Three AAA cells in series feed a toy robot. At each end of the series a contact must pass the current to a soldered lead. One design serves both poles; 200,000 a year.

Datum: the underside of the cell bay's roof, which is 1.2 mm thick.
- The cell's axis lies 5.4 mm below it.
- The contact slides up from below into a slot 0.47 mm thick and 9.55 mm wide. The roof has two windows over it: one 2.7 mm wide in the middle, one 2.5 mm wide at the left edge, seen from the cell.
- At the plus end it touches the cell's pip. At the minus end it carries and centres a soldered coil spring, 3.5 mm inside.
- Force 4 N; current up to 1.1 A.
- The lead, 26 AWG, is soldered above the roof, and the heat must not melt the plastic.
- It must stay in place when cells are changed.

A flat plate fits the slot: brass, 0.3 mm thick, 9.4 mm wide and 9 mm high. Brass conducts, forms and solders well, and nickel plating keeps the touching faces from tarnishing. At this volume a die stamps and forms it from strip.

One dimple does both jobs. It is 0.7 mm high, 2 mm across its top and 3.4 mm at its foot, so it meets the plus pip at one end and centres the spring at the other.

Two tabs go up through the roof. The middle one, 2.4 mm wide, is bent over after fitting and locks the plate without a rivet or glue. The one at the edge stays upright and has a 0.9 mm eye for the lead, centred 3.4 mm above the plastic. That height alone doesn't keep the soldering heat away: brass brings it to the roof within a second, at well over the 100 °C where ABS softens. It leaves room for cold tweezers or a metal clip, which must grip the tag under the eye while the lead is soldered. Beside the eye 0.39 mm² of brass remains, so 1.1 A is under 3 A/mm².

The model, in FreeCAD:

```python
"""End contact. The origin is at the middle of the plate's lower edge, on its back.
Y points up and Z toward the cell; the underside of the bay's roof is at Y = 9."""

import math
import FreeCAD as App
import Part
from FreeCAD import Vector

CELL_PITCH = 10.6
CELL_Z = -5.1
BAY_ROOF = 0.3
BAY_WALL = 1.2
STRIP_T = 0.3
STRIP_H = 9
STRIP_W = 9.4
DIMPLE_D = 2
DIMPLE_H = 0.7
TAB_W = 2.4
TAB_L = 3
TAB_R = 0.3
SOLDER_TAG_W, SOLDER_TAG_L = 2.2, 4.5
LEAD_HOLE_D = 0.9


def oblong(x0, x1, y0, y1):
    return Part.makeBox(x1 - x0, y1 - y0, STRIP_T, Vector(x0, y0, 0))


SOLDER_TAG_X = (SOLDER_TAG_W - STRIP_W) / 2  # the middle of the solder tag, which is flush with the plate's -X edge
TAB_FROM = STRIP_H + BAY_WALL + 0.05 - TAB_R  # where a contact's tab starts to bend
DIMPLE_Y = STRIP_H - BAY_ROOF + CELL_Z
FLAT_L = TAB_FROM + math.pi / 2 * (TAB_R + STRIP_T / 2) + TAB_L
SOLDER_TAG_END = STRIP_H + BAY_WALL + SOLDER_TAG_L
EYE_Y = SOLDER_TAG_END - SOLDER_TAG_W / 2
cells = 1
bent = True

half = (STRIP_W + (cells - 1) * CELL_PITCH) / 2
places = [((k - (cells - 1) / 2) * CELL_PITCH, DIMPLE_Y) for k in range(cells)]

part = oblong(-half, half, 0, STRIP_H)
part = part.fuse(oblong(-TAB_W / 2, TAB_W / 2, 0, TAB_FROM if bent else FLAT_L))
if cells == 1:
    part = part.fuse(oblong(-half, SOLDER_TAG_W - half, 0, SOLDER_TAG_END))
    part = part.cut(Part.makeCylinder(LEAD_HOLE_D / 2, STRIP_T, Vector(SOLDER_TAG_X, EYE_Y, 0)))
part = part.removeSplitter()

dimples = [Part.makeCone(DIMPLE_D / 2 + DIMPLE_H, DIMPLE_D / 2, DIMPLE_H, Vector(x, y, 0)) for x, y in places]
for dimple in dimples:
    part = part.fuse(dimple.translated(Vector(0, 0, STRIP_T)))
for dimple in dimples:
    part = part.cut(dimple)

if bent:
    x = -TAB_W / 2
    bend_z = STRIP_T + TAB_R
    outer_r = TAB_R + STRIP_T
    c45 = math.sqrt(0.5)
    p1 = Vector(x, TAB_FROM, 0)
    p2 = Vector(x, TAB_FROM + outer_r, bend_z)
    p3 = Vector(x, TAB_FROM + outer_r, bend_z + TAB_L)
    p4 = Vector(x, TAB_FROM + TAB_R, bend_z + TAB_L)
    p5 = Vector(x, TAB_FROM + TAB_R, bend_z)
    p6 = Vector(x, TAB_FROM, STRIP_T)
    outer_mid = Vector(x, TAB_FROM + outer_r * c45, bend_z - outer_r * c45)
    inner_mid = Vector(x, TAB_FROM + TAB_R * c45, bend_z - TAB_R * c45)
    profile = Part.Wire([
        Part.Arc(p1, outer_mid, p2).toShape(),
        Part.LineSegment(p2, p3).toShape(),
        Part.LineSegment(p3, p4).toShape(),
        Part.LineSegment(p4, p5).toShape(),
        Part.Arc(p5, inner_mid, p6).toShape(),
        Part.LineSegment(p6, p1).toShape(),
    ])
    part = part.fuse(Part.Face(profile).extrude(Vector(TAB_W, 0, 0)))

result = part.removeSplitter()
Part.show(result)
```
